- The first gear on two shafts of a toy's drive; the same gear must serve both, 200,000 a year.
- Both shafts are 2 mm steel, knurled at the seat. All gears have module 0.5 and a 20 degree pressure angle.
- On the motor: 7,000 rpm at 0.8 mN m, about 9,200 rpm when lightly loaded, and 2.5 mN m stalled. It drives a 24-tooth crown wheel at 3:1. Measured from the motor's face, the crown's teeth lie between 6.7 and 7.7 mm, and the shaft ends at 9.5 mm.
- On the upright shaft: it stands on a 3.2 mm collar and drives a 32-tooth spur wheel at 4:1 and 10 mm between centres. That wheel's teeth lie 2.25 to 3.85 mm above the collar. Another gear turns 4.65 mm above the collar. The shaft turns 22.5 times slower than the motor. Two more 4:1 stages, with the same eight teeth and 1.6 mm of face, lead from the 32-tooth wheel to the picture drum. If the 32-tooth wheel jams, the shaft brings 2.5 × 22.5 × 0.55 (efficiency) = 31 mN m until the motor's resettable fuse trips.
- Quiet running with a little grease.

The ratios of 3:1 and 4:1 fix eight teeth. I mould the gear in acetal, which runs quietly and wears well at these loads: with the motor stalled, a tooth on its shaft takes 2.5 / 2 = 1.25 N. On the upright shaft a jammed wheel puts far more on a tooth, 31 / 2 = 15.5 N. While one tooth carries alone, the force crosses its middle at most 2.22 mm from the axis, which is 0.64 mm above a root 0.76 mm thick. Over the 1.6 mm of the wheel's face that bends it with 31 / 2.22 × 0.64 / (1.6 × 0.76² / 6) = 58 MPa. Acetal yields at about 65 MPa, so the tooth stands a short jam, but with little to spare. If the picture drum itself jams, the weak spot lies behind this gear: with the motor stalled, the eight teeth of the last stage would get 4 × 4 = 16 times the torque, so they break long before that. A drum that slips on its hub would guard them; a change to this gear would not.

With so few teeth, the bore leaves little material under them. I shift the profile outward by 0.4 of the module. The root circle grows to 3.25 mm, which leaves 0.65 mm round a 1.95 mm bore instead of 0.45. The 32-tooth wheel takes the opposite shift, so the centres stay at 10 mm.

A length of 4.5 mm covers the teeth of both partners and stays 0.15 mm under the gear above. On the motor it is pressed flush with the shaft's end and reaches back to 5 mm from the motor's face.

The bore is a press fit on the knurl, open at both ends and with a lead-in at each, so either end can go on first.

CAD program (CadQuery, mm):

```python
"""Pinion."""

import math
import cadquery as cq

MODULE, PRESSURE_ANGLE, BACKLASH = 0.5, 20, 0.1
PINION = 8
SHIFT = {8: 0.4, 10: 0.3, 12: 0.3, 30: -0.3, 32: -0.4}  # by the number of teeth
TIGHT_D = 1.95
PINION_L = 4.5


def turned(profile):
    """A solid of revolution about Z, from corners (radius, height)."""
    return cq.Workplane("XZ").polyline(profile).close().revolve(360, (0, 0, 0), (0, 1, 0))


def half_tooth(teeth, radius):
    """Half the angle that an involute tooth takes at that radius."""
    pressure = math.radians(PRESSURE_ANGLE)
    here = math.acos(min(MODULE * teeth / 2 * math.cos(pressure) / radius, 1))
    on_pitch = (math.pi / 2 + 2 * SHIFT[teeth] * math.tan(pressure) - BACKLASH / 2 / MODULE) / teeth
    return on_pitch + math.tan(pressure) - pressure - math.tan(here) + here


def tip_radius(teeth):
    return MODULE * (teeth / 2 + SHIFT[teeth] + 0.9)


def spur(teeth, low, high):
    """A spur gear's blank between two heights, with a tooth on +X."""
    root, tip = MODULE * (teeth / 2 + SHIFT[teeth] - 1.15), tip_radius(teeth)
    start = max(root, MODULE * teeth / 2 * math.cos(math.radians(PRESSURE_ANGLE)))
    middle = (start + tip) / 2

    def flank(k, radius, side):
        angle = 2 * math.pi * k / teeth + side * half_tooth(teeth, radius)
        return radius * math.cos(angle), radius * math.sin(angle)

    outline = cq.Workplane("XY", origin=(0, 0, low)).moveTo(*flank(0, root, -1))
    for k in range(teeth):
        if start > root:
            outline = outline.lineTo(*flank(k, start, -1))
        outline = (
            outline.threePointArc(flank(k, middle, -1), flank(k, tip, -1))
            .lineTo(*flank(k, tip, 1))
            .threePointArc(flank(k, middle, 1), flank(k, start, 1))
        )
        if start > root:
            outline = outline.lineTo(*flank(k, root, 1))
        if k < teeth - 1:
            outline = outline.lineTo(*flank(k + 1, root, -1))
    return outline.close().extrude(high - low)


def bore(low, high, d):
    """A hole for a shaft, with a lead-in at both ends."""
    return turned([(0, low), (d / 2 + 0.2, low), (d / 2, low + 0.25), (d / 2, high - 0.25), (d / 2 + 0.2, high), (0, high)])


result = spur(PINION, 0, PINION_L).cut(bore(0, PINION_L, TIGHT_D))
```
